After a motor's coils are wound, each slot is still open toward the rotor, and this part closes it. It slides in lengthwise between the wire and the two lips of the slot's film lining. From the shaft axis, the lips' inner faces lie at 19.05 mm and the wire starts at 19.3 mm, each measured square to the neighbouring tooth; the two teeth stand 30 degrees apart. From each tooth's centreline, the lining's side wall ends at 2.55 mm and its lip at 4.25 mm. The lining is 65.6 mm long, the winding reaches 155 °C on a 320 V supply, and resin is poured afterwards; 120,000 are used a year.

There is 0.25 mm between lips and wire, so the part is a single thickness of 0.25 mm film. PPSU takes the 155 °C and holds a crease made over a hot form; the blank is cut on a steel-rule die.

The lips of the two teeth lie at 30 degrees to each other, so the strip has one lengthwise crease and lies flat against both. The crease also stiffens it for the push through the slot.

Its edges stop 2.85 mm from each tooth's centreline. That leaves 0.3 mm to the lining's side wall for sliding, and laps each lip by 1.4 mm, so no wire can work out through the mouth. It is 65.6 mm long, the same as the lining, and the slot is closed over its whole insulated length.

CAD program (FreeCAD, mm):

```python
"""Slot wedge. It shuts the slot between the liner's lips and the coils."""

import math
import FreeCAD as App
import Part
from FreeCAD import Vector

SLOTS = 12
SHEET, SHEETS = 0.35, 176
STACK = SHEET * SHEETS
TIP_R = 18.8
SLOT_CORNER = 0.5
HALF_SLOT = math.radians(180 / SLOTS)
LINER_T = 0.25
LINER_PROUD = 2
WEDGE_EDGE = 2.85


def polar(radius, angle):
    return radius * math.cos(math.radians(angle)), radius * math.sin(math.radians(angle))


def beside(angle, radius, offset):
    """The point that lies offset to the left of the ray at that angle."""
    (x, y), (u, v) = polar(radius, angle), polar(offset, angle + 90)
    return x + u, y + v


def wedge_corners(inset):
    tip = TIP_R + inset
    return [(tip, WEDGE_EDGE), (tip, tip * math.tan(HALF_SLOT)), beside(360 / SLOTS, tip, -WEDGE_EDGE)]


def rounded(corners, radius):
    """The start, the three points of the corner's arc, and the end."""
    start, (x, y), end = corners
    centre = Vector(x - radius, y - radius * math.tan(HALF_SLOT), 0)
    arc = [centre + Vector(*polar(radius, angle), 0) for angle in (0, 180 / SLOTS, 360 / SLOTS)]
    return [Vector(*start, 0), *arc, Vector(*end, 0)]


outer = rounded(wedge_corners(2 * LINER_T), SLOT_CORNER)
inner = rounded(wedge_corners(LINER_T), SLOT_CORNER - LINER_T)
inner.reverse()

edges = []
for side, other in ((outer, inner), (inner, outer)):
    start, arc_start, arc_mid, arc_end, end = side
    edges += [
        Part.LineSegment(start, arc_start).toShape(),
        Part.Arc(arc_start, arc_mid, arc_end).toShape(),
        Part.LineSegment(arc_end, end).toShape(),
        Part.LineSegment(end, other[0]).toShape(),
    ]

fold = Part.Face(Part.Wire(edges))
film = fold.extrude(Vector(0, 0, STACK + 2 * LINER_PROUD))

result = film
Part.show(result)
```
